A hydraulic motor's cylinder block turns about an axis that swivels up to 26° from the shaft. This pin keeps the block centred on the pivot and holds the spring that presses it rearward. All lengths run from the ball centre, which is the pivot.

- Shaft disc: spherical socket, 29 diameter.
- Retainer plate over the ball: 5.8 thick, its opening narrowing to 26.7. The pin's other end must pass through it.
- Block: bore 24 diameter, from 44 to a floor at 100. The block slides and turns with the pin.
- Spring: 17 outside diameter, 44 long as fitted, pressing on the bore's floor at 100 with about 330 N.
- Oil at case pressure all round; the ball needs some of it.
- Speed up to 4,000 rpm.
- 3,000 a year.

Ball and shank both rub, while the hollow end must stay tough. Case-hardening steel gives both: turned from bar, hardened to 60 HRC with a 0.7 mm case, then ground.

The ball is 28.96 mm, which leaves 0.04 mm in its socket. Behind it a 15 mm neck lets the pin lean 26° without touching the retainer's edge. The shank then widens to 23.96 mm, small enough to pass the 26.7 mm opening and a close sliding fit in the block.

The shank ends at 86 mm, so about 40 mm of its full diameter guides the block and 14 mm stays free before the bore's floor. The spring needs its seat at 100 - 44 = 56 mm, so a 17.5 mm pocket runs 30 mm deep from the end. That leaves a wall of 3.2 mm. A 4 mm hole along the axis brings oil to the ball.

The model, in CadQuery:

```python
"""Centre pin."""

import math
import cadquery as cq

PLAY = 0.04
BALL, NECK, OIL_HOLE = 29, 15, 4
TAPER_START = 23
CENTRE_PIN, CENTRE_PIN_END, SPRING_POCKET, POCKET_FLOOR = 24, 86, 17.5, 56


def leg(hypotenuse, other):
    return math.sqrt(hypotenuse**2 - other**2)


BALL_R = (BALL - PLAY) / 2
SHANK_R = (CENTRE_PIN - PLAY) / 2

pin = (
    cq.Workplane("XZ")
    .moveTo(0, -leg(BALL_R, 3))
    .lineTo(3, -leg(BALL_R, 3))
    .threePointArc((BALL_R, 0), (NECK / 2 + 2, leg(BALL_R, NECK / 2 + 2)))
    .radiusArc((NECK / 2, 15), 5)
    .lineTo(NECK / 2, 16)
    .lineTo(SHANK_R, TAPER_START + 5)
    .lineTo(SHANK_R, CENTRE_PIN_END - 2)
    .lineTo(SHANK_R - 0.8, CENTRE_PIN_END)
    .lineTo(0, CENTRE_PIN_END)
    .close()
    .revolve(360, (0, 0, 0), (0, 1, 0))
    .faces(">Z")
    .workplane(origin=(0, 0, CENTRE_PIN_END))
    .cboreHole(OIL_HOLE, SPRING_POCKET, CENTRE_PIN_END - POCKET_FLOOR)
)

result = pin
```
